- Closes the end of a trolley's side beam and carries the buffer that meets the rail's end stop.
- Side beam: steel channel, 100 wide, 150 high, 8 mm walls, open at the bottom.
- Datum: the middle of the beam's top edge.
- Buffer: 40 mm across, 30 long, with an M8 stud 8 mm long; its axis lies 130 below the datum.
- The part must not hang below the beam, because the floor rail runs underneath.
- Impact: 2.6 t at 0.16 m/s, shared by two buffers; about 2.2 kN each at the peak.
- Conditions: floor level, grinding dust.
- 48 a year.

Each buffer takes half of 0.5 x 2,600 x 0.16² = 33 J. Its push lands near the channel's open bottom, where only the two side walls hold the plate, 84 mm apart.

As a simple beam that is 2,200 x 84 / 4 = 46 N m. A 60 mm strip of 8 mm plate, less the M8 hole, carries it at about 83 MPa, so 8 mm in S235 is enough. The same thickness takes the whole 8 mm stud, one diameter of thread, with nothing sticking out inside.

The outline is the channel's own, 100 x 150, so the plate is welded round the end and doesn't reach lower than the beam. It is laser cut. The M8 thread is cut after welding, when heat and spatter can no longer spoil it.

The model, in CadQuery:

```python
"""Wheel beam cap."""

import cadquery as cq

SIDE_W = 100
SIDE_H = 150
SIDE_TOP = 225
SIDE_CAP = 8
BUMPER_Z = 95

# XZ faces -y, so the cap is extruded backwards to lie on the +y side
result = (
    cq.Workplane("XZ")
    .center(0, -SIDE_H / 2)
    .rect(SIDE_W, SIDE_H)
    .extrude(-SIDE_CAP)
    .cut(
        cq.Workplane("XZ")
        .center(0, BUMPER_Z - SIDE_TOP)
        .circle(8 / 2)
        .extrude(-SIDE_CAP)
    )
)
```
